A trumpet's first slide is moved by the thumb during playing. Two equal inner tubes carry it: one is fixed to the valves, the other to the slide.

Along each tube's axis, from the outer end of its holding ferrule, with the slide home:
- 0 to 9.5 mm: ferrule, 12.75 mm bore. An adjoining 12.7 mm tube fills its first 2.5 mm.
- 9.5 to 55 mm: sliding brass sleeve, 12.75 mm bore. Another 12.7 mm tube fills it from 52.5 mm on.

Needs:
- Air bore of 11.7 mm, without a ledge at the adjoining tube.
- The ferrule and sleeve ends stop the slide, not this tube.
- Free movement over at least 15 mm, sealed by grease, with easy refitting after washing.
- Resistance to wear and wet breath.
- 3,000 a year.

Nickel silver suits this tube: it resists wet breath, and against a brass sleeve it galls less than brass on brass.

It is ground to 12.7 mm outside, which leaves 0.05 mm on the diameter in the sleeve. That is loose enough to throw with the thumb and close enough for grease to seal. The 0.5 mm wall gives the 11.7 mm bore, level with the adjoining tube.

The length is 49.3 mm. It starts 0.2 mm beyond the adjoining tube, so 6.8 mm is soldered in the ferrule and 42.5 mm stands out to guide the slide. With the slide home, 0.5 mm remains at the free end, so the ferrule and sleeve meet first. Pulled out 15 mm, the slide still rides on 27.5 mm.

The free end tapers by 0.15 mm a side over its last 0.5 mm, which finds the sleeve when the slide goes back in.

The part in OpenSCAD (millimetres):

```openscad
// First leg, along +Z from its soldered end at the origin, which lies 2.7 mm inside the ferrule's outer end.

$fn = 96;

tube_d = 12.7;
wall = 0.5;
bore = tube_d - 2 * wall;
lap = 2.5;       // soldered lap on the adjoining tubes
butt = 0.2;      // gap to the next tube
end_gap = 0.5;   // room at a leg's free end
leg_start = lap + butt;
lead_in = 0.15;  // chamfer at the mouth of a close fit
lead_in_l = 0.5;
first_l = 55;

// length and diameter, ground to its tube
length = first_l - leg_start - lap - end_gap;
d = tube_d;

rotate_extrude()
    polygon([
        [bore / 2, 0],
        [d / 2, 0],
        [d / 2, length - lead_in_l],
        [d / 2 - lead_in, length],
        [bore / 2, length],
    ]);
```
